A loose pebble, 18 by 15 mm and 5.5 g, is thrown straight up to strike a note. Something must keep it on course while the audience watches it fly. There are twelve such places in the one installation built each year.

Heights count from the seat at the lower end.
- Lower seat: a round recess 40.6 mm wide and 6 mm deep, with a 29 mm hole in its floor.
- Upper seat: the same 40.6 mm width, from 95 to 101 mm, closed above except for a 34 mm hole through which the pebble passes.
- A 27 mm cup throws the pebble and rises to 16.5 mm above the lower seat. It must not touch.
- Posts 89 mm long and the two recessed layers, each of 6 mm cast acrylic sheet, fix the distance between the seats, and this part must not be squeezed between them.
- Indoors; the pebble knocks lightly against the wall.

Clear acrylic tube of 40 mm outside and 3 mm wall is stock material, so the part is only sawn and faced. The outside leaves 0.6 mm play in the 40.6 mm seats. The 34 mm bore matches the hole above, so the pebble meets a ledge of less than 1 mm on its way out, and the cup has 3.5 mm of room all round.

The length is 98.2 mm between seats nominally 101 mm apart. The 2.8 mm between them is there for the sheet: cast sheet sold as 6 mm may be 5 to 7 mm thick, so the seats may be only 99 mm apart. A tube of 100.2 mm, with 0.8 mm to spare at the nominal thickness, would then be 1.2 mm too long, be squeezed and hold the upper plate off its posts. At 98.2 mm the tube keeps 0.8 mm with the thinnest sheet, and with the thickest its upper end still sits 2.2 mm deep in the recess. Both outer edges have a 0.5 mm chamfer, which leads the tube in when the upper plate is lowered over twelve of them at once.

The part in FreeCAD (millimetres):

```python
"""Tube."""

import FreeCAD as App
import Part
from FreeCAD import Vector

CLEAR = 6  # cast acrylic sheet; each seat is recessed by one layer
EDGE = 0.5  # broken edges and lead-ins
POST_L = 89
TUBE_D = 40
TUBE_WALL = 3
TUBE_END_PLAY = 2.8  # each of the two recessed sheets may be 1 mm thinner than CLEAR
TUBE_L = POST_L + 2 * CLEAR - TUBE_END_PLAY

tube = Part.makeCylinder(TUBE_D / 2, TUBE_L)
tube = tube.makeChamfer(EDGE, [e for e in tube.Edges if isinstance(e.Curve, Part.Circle)])
tube = tube.cut(Part.makeCylinder(TUBE_D / 2 - TUBE_WALL, TUBE_L + 2, Vector(0, 0, -1)))

result = tube
Part.show(result)
```
